Inside a robot's forearm a 10.4 mm cable bundle comes out of a 48 mm hole on the roll axis, and this part anchors it there, close to the axis, so that a coil behind it can take 200° of twist each way; 800 are needed a year. The hole lies in a flat face square to the axis, where four M5 structural bolts seat, 25 mm to each side and 25 mm above and below the axis. A motor's sockets begin 32 mm in front of the face, and hands reach a cable tie through an opening below, from 5 to 39 mm in front of it; a larger opening in one side starts only 17 mm in front.

The face already has bolts, so the bracket goes under the heads of the upper two and needs no holes of its own in the casting. That leaves the space below free for the hand that closes the tie.

A cross-bar 9.8 mm wide spans the two bolts. From its middle an 18 mm wide tongue drops in front of the hole and turns forward 6.5 mm above the axis. The bundle is tied to its underside, which brings its centre within about 1.5 mm of the axis, so the coil twists and hardly swings. The leg is 18 mm long, clear of the sockets, and two notches 13 mm from the face keep the tie from sliding off.

The bar is clamped by structural bolts, so it is steel, which won't creep under their heads: 3 mm S235, laser-cut, bent once and zinc plated.

CAD program (build123d, mm):

```python
"""Forearm cable bracket. It seats on x = 0, and x runs forward; z = 0 is the tongue's underside, 6.5 mm above the roll axis."""

import math
from collections import namedtuple
from build123d import *

LEAD_IN = 0.5
PITCH = {3: 0.5, 4: 0.7, 5: 0.8, 6: 1, 8: 1.25, 14: 1, 16: 1, 24: 1.5}
CLEARANCE = {3: 3.4, 4: 4.5, 5: 5.5, 6: 6.6, 8: 9}
HEAD = {3: 5.5, 4: 7, 5: 8.5, 6: 10}
BRACKET_SHEET = 3
Bracket = namedtuple("Bracket", "foot half screw tie")
FORK_BRACKET = Bracket(18.5, 25, 5, 13)
BRACKET_WIDE = 18
X = Vector(1, 0, 0)
Z = Vector(0, 0, 1)
SIDES = (1, -1)


def pairs(across, along):
    """Points on both sides of the second axis."""
    return [(side * across, v) for v in (along if isinstance(along, tuple) else (along,)) for side in SIDES]


def rows(along, across):
    """Points on both sides of the first axis."""
    return [(u, v) for v, u in pairs(across, along)]


def on_x(x, points):
    return [Vector(x, y, z) for y, z in points]


def facing(at, out, x_dir=None):
    return Plane(origin=at, x_dir=x_dir, z_dir=out).location


def plane_x(x):
    return Plane.YZ.offset(x)


def outline(points):
    """A polygon; a corner given as (u, v, radius) is rounded."""
    corners = [p[:2] for p in points]
    if sum(a[0] * b[1] - b[0] * a[1] for a, b in zip(corners, corners[1:] + corners[:1])) < 0:
        corners.reverse()
    with BuildSketch() as sketch:
        Polygon(*corners, align=None)
        for u, v, radius in (p for p in points if len(p) > 2 and p[2]):
            fillet(sketch.vertices().sort_by_distance((u, v, 0))[0], radius)
    return sketch.sketch


def disc(d, at=(0, 0)):
    with BuildSketch() as sketch:
        with Locations(at):
            Circle(d / 2)
    return sketch.sketch


def slot(a, b, width):
    with BuildSketch() as sketch:
        with Locations(((a[0] + b[0]) / 2, (a[1] + b[1]) / 2)):
            SlotCenterToCenter(math.dist(a, b), width, rotation=math.degrees(math.atan2(b[1] - a[1], b[0] - a[0])))
    return sketch.sketch


def prism(sketch, plane, reach, taper=0, mode=Mode.ADD, edge=0):
    """Extrudes a sketch from a plane by the vector reach; taper narrows it on the way, edge rounds its far end."""
    along = reach.normalized()
    with BuildPart() as body:
        extrude(plane * sketch, amount=reach.length, dir=along)
        if taper:
            walls = [f for f in body.faces() if abs(f.normal_at().dot(along)) < 0.01]
            draft(walls, Plane(origin=plane.origin, z_dir=along), taper)
        if edge:
            fillet(body.faces().sort_by(Axis((0, 0, 0), along))[-1].edges(), edge)
    add(body.part, mode=mode)


def turned(profile, place=Location(), mode=Mode.ADD):
    """Revolves a profile of (radius, height) about the z axis of place."""
    with BuildPart() as body:
        revolve(Plane.XZ * outline(profile), Axis.Z)
    add(place * body.part, mode=mode)


def strip(path, thick, radius):
    """The edge view of a bent sheet; path is one of its faces, and the metal lies to the left of it."""
    points = [Vector(*p) for p in path]
    lefts = [Z.cross((b - a).normalized()) for a, b in zip(points, points[1:])]
    face, back = [], []
    for point, before, after in zip(points, lefts[:1] + lefts, lefts + lefts[-1:]):
        turn = before.cross(after).Z
        other = point + (before + after) * (thick / (1 + before.dot(after)))
        face.append((point.X, point.Y, abs(turn) > 1e-6 and radius + thick * (turn > 0)))
        back.append((other.X, other.Y, abs(turn) > 1e-6 and radius + thick * (turn < 0)))
    return outline(face + back[::-1])


Flat = namedtuple("Flat", "name plane out sketch height open")
Bore = namedtuple("Bore", "name at out steps fits")
BackFace = namedtuple("BackFace", "name at out d height hole")
Holes = namedtuple("Holes", "name points out d depth thread through counterbore countersink reamed", defaults=(0, True, None, 0, False))


def clear(name, size, points, out, depth, sunk=0, countersunk=False):
    return Holes(name, points, out, CLEARANCE[size], depth, counterbore=(HEAD[size] + 0.5, sunk) if sunk else None, countersink=2.3 * size * countersunk)


def drill_depth(holes):
    """How deep the drill's full diameter goes."""
    return holes.depth + (3 * PITCH[holes.thread] if holes.thread else 1.5 * holes.reamed) * (not holes.through)


def hole_profile(holes):
    r, core, deep = (holes.thread or holes.d) / 2, (holes.d - 0.2 * holes.reamed) / 2, drill_depth(holes)
    mouth = [(r, 1)]
    if holes.counterbore:
        mouth = [(holes.counterbore[0] / 2, 1), (holes.counterbore[0] / 2, -holes.counterbore[1]), (r, -holes.counterbore[1])]
    if holes.countersink:
        mouth = [(holes.countersink / 2 + 1, 1), (r, r - holes.countersink / 2)]
    if holes.through:
        return [(0, 1), *mouth, (r, -deep - 0.5), (0, -deep - 0.5)]
    step = [(core, -holes.depth), (core, -deep)] if core < r else []
    return [(0, 1), *mouth, (r, -holes.depth), *step, (0, -deep - 0.6 * core)]


def bore_profile(bore):
    profile, top = [(0, 0)], 0
    for d, depth in bore.steps:
        profile += [(d / 2 + LEAD_IN, -top), (d / 2, -top - LEAD_IN)] if d in bore.fits else [(d / 2, -top)]
        profile.append((d / 2, -depth))
        top = depth
    return [*profile, (0, -top)]


def machine(cuts):
    """Takes each machined feature off the piece that is being built."""
    for cut in cuts.values():
        if isinstance(cut, Flat):
            prism(cut.sketch, cut.plane, cut.out * cut.height, mode=Mode.SUBTRACT)
        elif isinstance(cut, Bore):
            turned(bore_profile(cut), facing(cut.at, cut.out), Mode.SUBTRACT)
        elif isinstance(cut, BackFace):
            prism(disc(cut.d), Plane(cut.at, z_dir=cut.out), -cut.out * cut.height, mode=Mode.SUBTRACT)
        else:
            with BuildPart() as hole:
                turned(hole_profile(cut))
            add([facing(point, cut.out) * hole.part for point in cut.points], mode=Mode.SUBTRACT)


def named(*cuts):
    return {cut.name: cut for cut in cuts}


def bracket_path(bracket):
    return (0, bracket.foot), (0, 0), (bracket.tie + 5, 0)


def bracket_holes(bracket):
    return clear("screws", bracket.screw, on_x(BRACKET_SHEET, pairs(bracket.half, bracket.foot)), X, BRACKET_SHEET)


bracket = FORK_BRACKET

with BuildPart() as angle:
    extrude(Plane.XZ * strip(bracket_path(bracket), BRACKET_SHEET, BRACKET_SHEET), amount=BRACKET_WIDE / 2, both=True)
    with Locations(*rows(bracket.tie, BRACKET_WIDE / 2)):  # notches keep the cable tie on
        Box(4, 8, 30, mode=Mode.SUBTRACT)
    prism(slot(*pairs(bracket.half, bracket.foot), 9.8), plane_x(0), X * BRACKET_SHEET)
    machine(named(bracket_holes(bracket)))

result = angle.part
```
